Baggage trolleys hook on to a tractor at one of two heights. Three of these parts, one above the other on a mounting plate, hold a common upright pin that passes through the drawbar's eye. That makes 450 a year.

- Datum: the pin's axis. The mounting plate's face, 340 mm wide, is 130 mm ahead.
- Pin: 38 mm diameter, guided separately above the top part.
- The two coupling heights are 95 mm apart. Between neighbouring parts the eye needs at least 70 mm.
- Drawbars swing far to each side, so nothing may reach more than 60 mm behind the axis.
- A train pulls with 21 kN, shared by the parts above and below the eye, from straight back to fully sideways. The drawbar also rests on the lower one with 1 kN.
- Rain, grit and daily knocks.

At 95 mm pitch, 20 mm plate leaves a 75 mm mouth, 5 mm more than the eye needs. One shape, laser-cut from S355 and welded to the mounting plate, serves all three places.

Each jaw takes 10.5 kN. Pulled fully sideways, that bends its root with 10.5 × 130 = 1.4 kN·m; at 200 mm wide the root sees only 10 MPa. The drawbar's weight bends it the weak way, with 130 N·m, for another 10 MPa. The stock is there for knocks and wear.

A 55 mm radius round the pin stays inside the swing limit and leaves 35 mm of metal beyond the hole. Straight flanks run from it to the root, so a drawbar can swing along them. The hole is 39.5 mm: the pin is guided elsewhere, and must drop through three welded plates without catching.

The part in build123d (millimetres):

```python
"""Hitch jaw."""

import math
from functools import cache
from build123d import *

TAIL_X = -525
HITCH_PLATE = (340, 240, 20)
JAW_T = 20
JAW_R = 55
JAW_ROOT = 100
PIN_X = -675
JAW_HOLE = 39.5


def eye_and_root(root_a, root_b, radius):
    """A lug: an eye at the origin, with straight flanks to the two ends of its root."""
    hand = math.copysign(1, root_a[0] * root_b[1] - root_a[1] * root_b[0])
    angles = [math.atan2(y, x) + way * math.acos(radius / math.hypot(x, y)) for (x, y), way in ((root_a, -hand), (root_b, hand))]
    a, b = [(radius * math.cos(angle), radius * math.sin(angle)) for angle in angles]
    away = -Vector(root_a).normalized() - Vector(root_b).normalized()
    with BuildSketch() as sketch:
        with BuildLine():
            Polyline(a, root_a, root_b, b)
            ThreePointArc(b, away.normalized() * radius, a)
        make_face()
    return sketch.sketch


def lug(root_a, root_b, radius, hole, thickness):
    with BuildPart() as part:
        with BuildSketch():
            add(eye_and_root(root_a, root_b, radius))
            Circle(hole / 2, mode=Mode.SUBTRACT)
        extrude(amount=thickness)
    return part.part


@cache
def make_hitch_jaw():
    root = TAIL_X - HITCH_PLATE[2] - PIN_X
    return lug((root, -JAW_ROOT), (root, JAW_ROOT), JAW_R, JAW_HOLE, JAW_T)


result = make_hitch_jaw()
```
